This part passes a fingertip's press from a soft rubber key to a switch inside a sealed housing. Lamps beside the switch must show through the key.

Heights are from the housing wall's outer face, positive outward:
- The key's thin top carries a soft stub, 5 mm across, that hangs down to +3.0. Round its root is a small shoulder at +5.2.
- The key's neck is a bore of 8 mm from +0.5 down to -3.4. Above it the key is hollow, 9.6 mm across. The housing's 10 mm hole squeezes the fitted neck by 0.2 mm all round, which narrows its bore within the wall, from 0 to -2.2, to about 7.6 mm.
- The switch's top lies at -6.1. It must not be touched at rest, and must trip within about 0.5 mm of stroke at about 4 N.
- People press off-centre and with gloves.
- The part must stay on the key when the housing is opened.

Quantity: 4,000 a year.

The rubber key alone would squash before it tripped the switch, so a rigid piece has to bridge the gap, and a clear one because of the lamps. It is moulded in polycarbonate as a cup 11 mm long, open toward the key.

The cup's 4.8 mm mouth grips the 5 mm stub, so it needs no other fastening, and its rim rests on the shoulder at +5.2. Outside it tapers by 1 degree from 7.4 mm, which releases it from the mould and leaves about 0.4 mm or more all round in the free 8 mm neck. Where the wall squeezes the neck to about 7.6 mm, the cup is 7.2 mm across, and about 0.2 mm is left all round. The neck therefore guides it without binding.

The closed foot ends at -5.8, 0.3 mm above the switch. It is flat over about 6 mm, so it still covers the switch when the key is pressed to one side. Wall and foot are both 1.3 mm thick, which lets the cup cool evenly.

CAD program (FreeCAD, mm):

```python
"""Key plunger. A rigid clear cup, pushed onto the stub in the key cap and guided in its neck. Its flat foot covers the switch however the cap is pressed"""

import FreeCAD as App
import Part
from FreeCAD import Vector
from math import radians, tan


def peg(d, z0, z1, draft):
    """A round post that is d across at z0 and narrows toward z1."""
    height = abs(z1 - z0)
    return Part.makeCone(d / 2, d / 2 - height * tan(radians(draft)), height, Vector(0, 0, z0), Vector(0, 0, z1 - z0))


PLUNGER_D, PLUNGER_WALL, PLUNGER_TOP, PLUNGER_FOOT = 7.4, 1.3, 5.2, -5.8      # it ends 0.3 over the switch (PTS810, 2.5 high) on the key board


def plunger_room():
    return peg(PLUNGER_D - 2 * PLUNGER_WALL, PLUNGER_TOP, PLUNGER_FOOT + PLUNGER_WALL, 1)


plunger = peg(PLUNGER_D, PLUNGER_TOP, PLUNGER_FOOT, 1)
foot_edges = [e for e in plunger.Edges if abs(e.CenterOfMass.z - PLUNGER_FOOT) < 1e-4]
plunger = plunger.makeFillet(0.5, foot_edges)
plunger = plunger.cut(plunger_room())

result = plunger
Part.show(result)
```
